Design the body that guides a pneumatic clamp's slide, at under 1 kg. Datum: the cylinder's axis at its front face.

- Cylinder, behind: 52 mm square, M5 screws on a 40 mm square.
- Drive rod, 20 mm, on the axis. Its rear end is 9.6 mm forward when closed and 54.6 mm when open.
- Guide rod, 20 mm, 45 mm to the side.
- Moving head: starts 79 mm forward when closed. On the guide rod's side, from 68.5 mm off the axis outwards, its pad and pad holder reach back to 34.5 mm forward.
- Arm's foot, 25 mm above the axis: M10 bolts on a 40 mm square centred 36 mm forward, 6 mm dowels 24 mm to each side of that centre.

Use three bought bushes, 20 x 23 x 10 mm, and three wipers, 28 x 4 mm, whose lips stand out 3.5 mm. The guide rod takes the moment of 739 N acting 166 mm beside the axis. Expect weld spatter. 24 a year.

Friction falls as the guide rod's bushes move apart, so the block nearly fills the room: 70 mm long, with wiper lips ending at 73.5 mm. Behind a wiper at each end, the bushes are 52 mm between centres. Each carries 739 x 166/52 = 2.4 kN, or 12 MPa.

The drive rod's one bush must be at the front, 56 to 66 mm forward, because the open rod's end stops at 54.6 mm. The space behind it would pump air, so an M5 hole underneath takes a breather.

Milled from 6061-T6, the 95 x 50 mm section weighs about 0.7 kg; steel would weigh 2.1 kg. Hard anodising protects it from spatter. Each 23 mm bore goes straight through, which lines up the guide rod's bushes.

The cylinder's M5 threads are only 7.7 mm deep because the foot's M10 holes begin 11 mm in from the same face.

The model, in CadQuery:

```python
"""Guide block. The guide rod's two bushes stand at the block's ends and take the clamping moment. The drive rod's one bush keeps the head from turning."""

import math
import cadquery as cq

COARSE = {2.5: 0.45, 5: 0.8, 6: 1.0, 8: 1.25, 10: 1.5}  # ISO 261 pitches
CORE = {5: 4.2, 6: 5.0, 8: 6.8, 10: 8.5}
LEAD_IN = 0.5
DRILL_POINT = 140
REAM_STOCK = 0.2
PRESS = {6: 0.02, 10: 0.03}
DOWEL_D = 6
BLOCK_L, BLOCK_H = 70, 50
BLOCK_NEAR, BLOCK_FAR = -65, 30
GUIDE_Y = -45
ROD_YS = (0, GUIDE_Y)
BUSH_D = 23
WIPER_D = 28
WIPER_T = 4
BREATHER_X = -40  # the room behind the drive rod breathes through a filter here
BARREL_HOLES = 40
FOOT_X = -36
FOOT_PITCH = 40
FOOT_DOWELS = 48


def drilled(d, depth, pilot, pilot_depth, lead_in=0):
    """A blind hole's solid, down from the origin, with the drill's point."""
    point = pilot / 2 / math.tan(math.radians(DRILL_POINT / 2))
    profile = [(0, 0), (d / 2 + lead_in, 0)]
    if lead_in:
        profile.append((d / 2, -lead_in))
    profile += [
        (d / 2, -depth),
        (pilot / 2, -depth),
        (pilot / 2, -pilot_depth),
        (0, -pilot_depth - point),
    ]
    return cq.Workplane("XZ").polyline(profile).close().revolve(360, (0, 0), (0, 1)).val()


def tapped(d, depth):
    return drilled(d, depth, CORE[d], depth + 2 * COARSE[d])


def reamed(d, depth):
    return drilled(d, depth, round(d - REAM_STOCK, 1), depth + 0.7, LEAD_IN)


front = cq.Workplane(cq.Plane(origin=(-BLOCK_L, 0, 0), xDir=(0, 1, 0), normal=(-1, 0, 0)))
rear = cq.Workplane("YZ")
top = cq.Workplane("XY", origin=(FOOT_X, 0, BLOCK_H / 2))

# rod bores with their wiper seats
block = (
    cq.Workplane("XY", origin=(-BLOCK_L, BLOCK_NEAR, -BLOCK_H / 2))
    .box(BLOCK_L, BLOCK_FAR - BLOCK_NEAR, BLOCK_H, centered=False)
    .copyWorkplane(front)
    .pushPoints([(y, 0) for y in ROD_YS])
    .cboreHole(BUSH_D, WIPER_D, WIPER_T)
    .copyWorkplane(rear)
    .pushPoints([(GUIDE_Y, 0)])
    .hole(WIPER_D, WIPER_T)
)

# lead-ins at every mouth, but not at the floors of the seats
block = (
    block.edges("%CIRCLE")
    .filter(
        lambda e: e.radius() < (BUSH_D + WIPER_D) / 4
        or e.Center().x > -WIPER_T / 2
        or e.Center().x < -BLOCK_L + WIPER_T / 2
    )
    .chamfer(LEAD_IN)
)

breather = (
    cq.Workplane("XY", origin=(BREATHER_X, 0, -BLOCK_H / 2))
    .circle(5 / 2)
    .extrude((BLOCK_H - BUSH_D) / 2 + 1)
)

screw = tapped(5, 7.7)
block_screws = rear.rarray(BARREL_HOLES, BARREL_HOLES, 2, 2).eachpoint(lambda loc: screw.moved(loc), True)

bolt = tapped(10, 18)
block_bolts = top.rarray(FOOT_PITCH, FOOT_PITCH, 2, 2).eachpoint(lambda loc: bolt.moved(loc), True)

dowel = reamed(DOWEL_D - PRESS[DOWEL_D], 8)
block_dowels = top.pushPoints([(0, y * FOOT_DOWELS / 2) for y in (-1, 1)]).eachpoint(
    lambda loc: dowel.moved(loc), True
)

result = block.cut(breather).cut(block_screws).cut(block_bolts).cut(block_dowels)
```
